Please design the pot support for one burner of a catering range; six go on each, so 6,000 a year.

Datum: burner axis and the rim of the spill basin it stands on. The rim is flat from an opening of 305 × 270 mm, corner radius 30, out to 335 × 300 mm; below it the walls lean in 8 degrees, down to a floor 32 mm below the rim. The next support is centred 304 mm behind. The burner's lid is 110 mm across and 20 mm high, and a flame probe 62 mm out reaches 18 mm up. Pot bases belong 20 to 30 mm above the lid, and the flame draws air from the sides.

Pots measure 120 to 280 mm and weigh up to 25 kg; one may land on a single point. Parts near the flame reach 350 °C. It lifts out by hand for washing and must not slide about.

Small pans need support close to the flame, which means long fingers with a heavy load at the tip. Sand-cast iron gives them depth where it is needed and stands 350 °C; enamel makes it washable.

Four 8 mm fingers reach to 50 mm from the axis. They are about 10 mm deep at the tip and 36 mm at the frame, and their sloping undersides clear lid and probe by about 13 mm. Four short diagonal fingers in the corners begin 135 mm out. The top is 45 mm up, 25 mm above the lid.

The frame stands on its corners, with 9 mm arches between them for air. The bar over an arch is the weakest place. Its feet only rest on the rim, so 250 N on one tip bends it by up to 13.7 Nm and twists it by 11.7 Nm; together that gives nearly 75 MPa there, which grey iron carries.

Pegs reach 16 mm into the basin's corners with about 2 mm of play. Everything has 2 degrees of draft from the level of the frame's top. The mould cannot part flat there: within 97 mm of the axis the long fingers' undersides rise above that level, by 15 mm at the tips, so its lower half needs a mound that follows them. A 120 mm pan must be centred, or it can tip between two fingers.

The part in FreeCAD (millimetres):

```python
"""Grate. Parted at the top of the frame, and along the undersides of the four long fingers where they rise over the burner."""

from math import atan2, cos, degrees, radians, sin, tan
import FreeCAD as App
import Part
from FreeCAD import Vector

GRATE, FRAME_W, FRAME_TOP, ARCH_H, FOOT_L, GRATE_H = (335, 300), 13, 20, 9, 58, 45
FINGER_W, FINGER_TIP, TIP_H, DIAGONAL = 8, 50, 9, (135, 210)
FINGER_RELIEF = (DIAGONAL[0] - 5, FINGER_TIP - 2, GRATE_H - TIP_H - ARCH_H)  # the cone that the long fingers clear
PEG_R, PEG_DOWN = 182, 16

w, d, slant = *GRATE, degrees(atan2(GRATE[1], GRATE[0]))
fingers = [(a, FINGER_TIP, (d if a % 180 else w) / 2 - 0.3) for a in (0, 90, 180, 270)]
fingers += [(a, *DIAGONAL) for a in (slant, 180 - slant, 180 + slant, -slant)]
parting = Vector(0, 0, FRAME_TOP)
X, Z = Vector(1, 0, 0), Vector(0, 0, 1)


def rounded(length, width, radius, height, taper=2):
    """Block with rounded corners that narrows away from z = 0, downwards if height is negative."""
    h = abs(height)
    inset = h * tan(radians(taper))
    x, y = length / 2 - radius, width / 2 - radius
    parts = []
    for half, side, angle in ((length / 2, y, 0), (width / 2, x, 90)):
        profile = Part.makePolygon(
            [
                Vector(-half, -side, 0),
                Vector(half, -side, 0),
                Vector(half - inset, -side, h),
                Vector(inset - half, -side, h),
                Vector(-half, -side, 0),
            ]
        )
        slab = Part.Face(profile).extrude(Vector(0, 2 * side, 0))
        parts.append(slab.rotated(Vector(), Z, angle))
    for angle, cx, cy in ((0, x, y), (90, -x, y), (180, -x, -y), (270, x, -y)):
        corner = Part.makeCone(radius, radius - inset, h, Vector(), Z, 90)
        parts.append(corner.rotated(Vector(), Z, angle).translated(Vector(cx, cy, 0)))
    block = parts[0].multiFuse(parts[1:]).removeSplitter().Solids[0]
    return block if height > 0 else block.rotated(Vector(), X, 180)


def finger_blocks(height, margin=0, taper=2):
    blocks = []
    for angle, tip, root in fingers:
        middle = (tip + root) / 2
        block = rounded(
            root - tip + 2 * margin, FINGER_W + 2 * margin, 3.5 + margin, height, taper
        )
        blocks.append(block.translated(parting + Vector(middle, 0, 0)).rotated(Vector(), Z, angle))
    return blocks


relief = Part.makeCone(*FINGER_RELIEF, Vector(0, 0, ARCH_H))
grate = []
for upper, lower in zip(finger_blocks(GRATE_H - FRAME_TOP), finger_blocks(ARCH_H - FRAME_TOP)):
    top_edges = [e for e in upper.Edges if e.BoundBox.ZMin > GRATE_H - 0.1]
    grate.append(upper.makeFillet(2, top_edges).fuse(lower).cut(relief))

frame = rounded(w, d, 3, -FRAME_TOP).translated(parting)
frame = frame.cut(rounded(w - 2 * FRAME_W + 2, d - 2 * FRAME_W + 2, 12, FRAME_TOP))
for angle, span in ((0, w), (90, d)):  # air arches between the corner feet
    foot = span / 2 - FOOT_L
    crown = foot - ARCH_H / tan(radians(70))
    profile = Part.makePolygon(
        [
            Vector(-foot, -w, 0),
            Vector(foot, -w, 0),
            Vector(crown, -w, ARCH_H),
            Vector(-crown, -w, ARCH_H),
            Vector(-foot, -w, 0),
        ]
    )
    arch = Part.Face(profile).extrude(Vector(0, 2 * w, 0))
    crown_edges = [e for e in arch.Edges if e.BoundBox.ZMin > ARCH_H - 0.1 and e.Length > w]
    frame = frame.cut(arch.makeFillet(4, crown_edges).rotated(Vector(), Z, angle))

# blends at the fingers' roots
frame_top = max(frame.Faces, key=lambda f: f.CenterOfMass.z).extrude(Vector(0, 0, 2))
blends = [block.common(frame_top) for block in finger_blocks(1.8, 1.7, 45)]

# pegs that locate in the well's corners
peg_h = FRAME_TOP + PEG_DOWN
pegs = [
    Part.makeCone(
        6 - peg_h * tan(radians(2)),
        6,
        peg_h,
        Vector(PEG_R * cos(radians(angle)), PEG_R * sin(radians(angle)), -PEG_DOWN),
    )
    for angle, *_ in fingers[4:]
]

result = frame.multiFuse(grate + blends + pegs).removeSplitter()
Part.show(result)
```
